A steep screw is pushed and pulled by a press ram to drive a pair of taps. This part, on top of the screw, lets the ram pull it up and keeps it from turning.

Datum: the screw's axis, and the shoulder that the part sits on.

- Screw: a square of 17.96 mm, 6 mm high, on a 26 mm shoulder; above it an M8 x 1 stud. A cap nut, 25 mm across and 14 mm high, clamps the part.
- Puller on the ram: a U-shaped recess, 65.4 mm wide and 22.6 mm high, for this part and the cap nut together. Its lip bears from 24.5 mm radius outwards and pulls with up to 2.3 kN.
- An 8 mm pin in the puller, parallel to the axis, stands at 29.5 mm radius, 14 degrees off the direction in which the screw slides in. It must engage during that sideways move.
- Torque: about 9 N m.
- Turning the screw by steps sets the tapping depth; steps of about 0.2 mm are wanted. One turn gives 2.2 mm on one tap and 1.7 mm on the other.
- 12 a year.

Depth in steps of 0.2 mm means about a tenth of a turn, so the disc has ten notches: 0.22 mm a step on one tap and 0.17 mm on the other.

The pin arrives sideways, 14 degrees off a notch's own axis. Each notch is therefore open at the rim and flares by 15 degrees a side from a round bottom of 8.2 mm width, which leaves the pin 0.2 mm of play. At that radius 9 N m is about 305 N on the pin.

The diameter is 65 mm, so the rim overlaps the puller's lip by 8 mm. At 8 mm thick, disc and cap nut fill 22 of the 22.6 mm. The disc is also 2 mm thicker than the square is high, so the nut clamps the disc and not the screw.

An 18 mm square hole takes the torque without a key. A cutter cannot mill its corners sharp, so a 4 mm hole is drilled at each. The disc is milled from 42CrMo4, for the pin's blows at every stroke, and tumbled.

The part in OpenSCAD (millimetres):

```openscad
// Notched disc.

$fn = 192;

DISC_D = 65;
DISC_T = 8;
NOTCHES = 10;
NOTCH_W = 8.2;
NOTCH_R = 29.5;
NOTCH_ANGLE = 14;
SQUARE = 18;
SQUARE_RELIEF_D = 4;
NOTCH_FLARE = NOTCH_ANGLE + 1;  // lets the puller's pin in as the screw slides in sideways

function polar(radius, angle, at = [0, 0]) = at + radius * [cos(angle), sin(angle)];

// A round-bottomed notch on +x, its sides flaring outwards past the rim.
module notch() {
    point = [NOTCH_R - NOTCH_W / 2 / sin(NOTCH_FLARE), 0];
    hull() {
        translate([NOTCH_R, 0]) circle(d = NOTCH_W);
        polygon([
            [NOTCH_R, 0],
            polar(NOTCH_R, -NOTCH_FLARE, point),
            polar(NOTCH_R, NOTCH_FLARE, point)
        ]);
    }
}

module disc_outline() {
    difference() {
        circle(d = DISC_D);
        for (i = [0 : NOTCHES - 1])
            rotate(NOTCH_ANGLE + i * 360 / NOTCHES) notch();
    }
}

module square_hole() {
    square(SQUARE, center = true);
    // corner reliefs
    for (x = [-1, 1], y = [-1, 1])
        translate([x, y] * SQUARE / 2) circle(d = SQUARE_RELIEF_D);
}

linear_extrude(DISC_T)
    difference() {
        disc_outline();
        square_hole();
    }
```
